Design the front half of the cover round a measuring machine's carriage and tower. It rides along at 400 mm/s and gets leaned on.

Datum: the seam with the rear half, on the tower's centre line, level with the beam's underside.

- Rear half at the seam: 258 mm wide up to z 153; above that 172 mm, narrowing 0.5° a side to the top at z 862.
- Enclose equipment reaching 190 mm forward below z 65, and 145 mm up to z 310. Keep the floor above z −75.
- A 52 mm square ram, centred 10 mm left and 72 mm forward, slides vertically through the floor, and with its fittings rises inside to z 845. It is already in place when this cover goes on.
- M4 threads: on both sides 16 mm forward, at z 215, 500 and 790; in the floor 148 mm forward, 35 mm each side of the ram's centre.
- Encoder bush, 9 mm, in the floor: 2 mm right, 169 mm forward.

200 a year.

At 200 a year, a cover 934 mm tall can't carry an injection mould, so I vacuum form it from ABS in one skin, hood and tower together. The wall is 2.5 mm.

The shape must leave its tool forward. The tower's sides draw in at 4° and the hood's at 2°, and the edges are rounded at 26 and 18 mm so that the sheet doesn't thin sharply. The hood reaches 234 mm forward, clear of the equipment, and a 24° shoulder leads up to the narrower tower. The tower's face leans back 2° and has a shallow recess.

The ram's opening is a notch, 58 mm wide for 3 mm on each side, which runs out to the seam. The cover therefore slides on from the front with the ram in place.

Eight 4.5 mm holes take the screws: six along the seam and two in the floor, 148 mm forward of it, which keep the hood from swinging. A 9.2 mm hole takes the encoder. The notch is cut on a router; then the cover is drilled and painted.

The model, in build123d:

```python
"""Front cover. x points right, y back and z up; the seam lies at y = -66, so the origin is 66 mm behind the brief's datum."""

import math
from functools import cache
from build123d import *

RIGHT, BACK, UP = Vector(1, 0, 0), Vector(0, 1, 0), Vector(0, 0, 1)


def slope(degrees):
    return math.tan(math.radians(degrees))


def frame(origin, z, x=None):
    return Location(Plane(origin, x_dir=x, z_dir=z))


CLEARANCE = {3: 3.4, 4: 4.5, 5: 5.5, 6: 6.6, 8: 9.0}
SHELL, RIM_GAP = 2.5, 0.3  # wall of the formed covers, and how far a trimmed rim stays off its neighbour
BUSH_D = 9
RAM_X = -10
RAM_Y = -138
RAM_W = 52
SEAM = -66
TOWER_HALF = 86
TOWER_TOP = 862
TOWER_FRONT = -226
TOWER_R = 26
TOWER_TAPER = 0.5
TOWER_LEAN = 2
FRONT_DRAFT = 4
TOP_DRAFT = 3
HOOD_HALF, HOOD_FRONT, HOOD_BOTTOM, HOOD_TOP, HOOD_SLOPE, HOOD_DRAFT, HOOD_R, BLEND_R = 129, -300, -72, 153, 24, 2, 18, 10
RECESS_HALF, RECESS_FROM, RECESS_DEPTH, RECESS_R, RECESS_EDGE = 52, 385, 7, 24, 5
RAM_CLEAR = 3
STRAP_ZS = (215, 500, 790)
SEAM_SCREW = 16
HOOD_BASE = Pos(RAM_X, SEAM, HOOD_BOTTOM) * Rot(-HOOD_DRAFT, 0, 0) * Pos(0, 0, SHELL)  # the inside of the hood's floor
HOOD_SCREW_X = 35
HOOD_SEATS = [HOOD_BASE * frame((s * HOOD_SCREW_X, -148, 0), -UP) for s in (1, -1)]
Z_FEED = HOOD_BASE * frame((12, -169, -SHELL), -UP, RIGHT)


def prism(sketch, plane, start, end, taper=0.0, mode=Mode.ADD):
    """Extrudes a sketch from start to end along the plane's normal."""
    way = plane.z_dir * math.copysign(1, end - start)
    extrude(plane.offset(start) * sketch, amount=abs(end - start), dir=way, taper=taper, mode=mode)


def block(x0, x1, y0, y1, z0, z1, mode=Mode.ADD):
    with Locations(((x0 + x1) / 2, (y0 + y1) / 2, (z0 + z1) / 2)):
        Box(abs(x1 - x0), abs(y1 - y0), abs(z1 - z0), mode=mode)


def revolved(profile):
    return Solid.revolve(Face(Wire.make_polygon([(r, 0, z) for r, z in profile])), 360, Axis.Z)


def turned(profile, spots=(Location(),), mode=Mode.ADD):
    """Revolves a profile of (radius, z) about each spot's z."""
    add([spot * revolved(profile) for spot in spots], mode=mode)


def barrel(d, z0, z1, spots=(Location(),), mode=Mode.ADD):
    turned([(0, z0), (d / 2, z0), (d / 2, z1), (0, z1)], spots, mode)


def rounded(width, height, radius, at=(0, 0)):
    with BuildSketch(mode=Mode.PRIVATE) as sketch:
        with Locations(at):
            if radius < min(width, height) / 2:
                RectangleRounded(width, height, radius)
            else:
                SlotOverall(max(width, height), min(width, height), rotation=90 * (height > width))
    return sketch.sketch


def hole(spots, d, z0, z1):
    barrel(d, z0, z1, spots, Mode.SUBTRACT)


def trim(origin, outward):
    """Takes off all that lies beyond a plane."""
    split(bisect_by=Plane(origin, z_dir=outward), keep=Keep.BOTTOM)


def drafted_block(faces, wall, open_ends, radius):
    """The block within faces (point, outward normal), wall inside them, rounded on all edges but those of its open ends."""
    with BuildPart(mode=Mode.PRIVATE) as body:
        Box(3000, 3000, 3000)
        for origin, outward in faces:
            trim(Vector(origin) - Vector(outward).normalized() * wall, outward)
        for origin, outward in open_ends:
            trim(origin, outward)
        rims = [Plane(origin, z_dir=outward) for origin, outward in open_ends]
        fillet([e for e in body.edges() if all(abs(rim.to_local_coords(e.center()).Z) > 0.01 for rim in rims)], radius - wall)
    return body.part


def shell(form):
    """A formed skin: the outer form less the tool's."""
    add(form(0, -RIM_GAP))
    add(form(SHELL, 5), mode=Mode.SUBTRACT)


BUSH_HOLE = BUSH_D + 0.2


def tower_sides(draft):
    """The tower's two sides, drafted away from the seam: forward for a negative draft."""
    return [((s * TOWER_HALF, SEAM, HOOD_TOP), (s, slope(draft), slope(TOWER_TAPER))) for s in (1, -1)]


def hood_sides(draft):
    return [((s * HOOD_HALF, SEAM, 0), (s, slope(draft), 0)) for s in (1, -1)]


def front_cover_form(wall=0.0, past=0.0):
    face = Plane((0, TOWER_FRONT, 70), x_dir=RIGHT, z_dir=(0, -1, slope(TOWER_LEAN)))
    shoulder = Plane((0, SEAM, HOOD_TOP), z_dir=(0, -slope(HOOD_SLOPE), 1))
    tower = tower_sides(-FRONT_DRAFT) + [(face.origin, face.z_dir), ((0, SEAM, TOWER_TOP), (0, -slope(TOP_DRAFT), 1))]
    hood = hood_sides(-HOOD_DRAFT) + [((0, HOOD_FRONT, 0), -BACK), (shoulder.origin, shoulder.z_dir), ((0, SEAM, HOOD_BOTTOM), (0, -slope(HOOD_DRAFT), -1))]
    rear = ((0, SEAM + past + 30, 0), BACK)
    with BuildPart(mode=Mode.PRIVATE) as form:
        add(drafted_block(tower, wall, [rear, ((0, 0, 0), -UP)], TOWER_R))
        grow = wall * slope(22.5)
        recess = rounded(2 * (RECESS_HALF + grow), 600 + 2 * grow, RECESS_R + grow, (0, RECESS_FROM - face.origin.Z + 300))
        with BuildPart(mode=Mode.SUBTRACT) as hollow:
            prism(recess, face, -RECESS_DEPTH - wall, 15, taper=-45)
            fillet(hollow.faces().sort_by(Axis(face.origin, face.z_dir))[0].edges(), RECESS_EDGE + wall)
        fillet(form.edges(Select.NEW), RECESS_EDGE - wall)
        add(drafted_block(hood, wall, [rear], HOOD_R))
        trim((0, SEAM + past, 0), BACK)

        def at_tower_foot(edge):
            points = [edge @ t for t in (0, 0.5, 1)]
            return points[1].Y < SEAM - 5 and all(abs(shoulder.to_local_coords(p).Z + wall) < 0.01 and abs(p.X) < TOWER_HALF + 4 and p.Y > TOWER_FRONT - 10 for p in points)

        fillet(form.edges().filter_by(at_tower_foot), BLEND_R + wall)
    return form.part


def seam_place(side, z):
    """On the inside of the seam: x points out of the tower, y along the rear cover's wall on either side."""
    half = TOWER_HALF - (z - HOOD_TOP) * slope(TOWER_TAPER) - SHELL
    return Pos(side * half, SEAM, z) * Rot(0, -side * TOWER_TAPER, 0) * Rot(0, 90 - side * 90, 0)


SEAM_PLACES = [seam_place(side, z) for side in (1, -1) for z in STRAP_ZS]
SEAM_FRONT = Rot(0, 0, -FRONT_DRAFT) * frame((0, -SEAM_SCREW, 0), RIGHT)
RAM_NOTCH = (RAM_X - RAM_W / 2 - RAM_CLEAR, RAM_X + RAM_W / 2 + RAM_CLEAR, RAM_Y - RAM_W / 2 - RAM_CLEAR)


@cache
def make_front_cover():
    """Carriage hood and tower front in one skin."""
    with BuildPart() as part:
        shell(front_cover_form)
        block(*RAM_NOTCH, SEAM, HOOD_BOTTOM - 1, HOOD_BOTTOM + 12, Mode.SUBTRACT)
        hole([Z_FEED], BUSH_HOLE, -SHELL - 1, 1)
        hole([place * SEAM_FRONT for place in SEAM_PLACES] + HOOD_SEATS, CLEARANCE[4], -1, SHELL + 1)
    return part.part


result = make_front_cover()
```
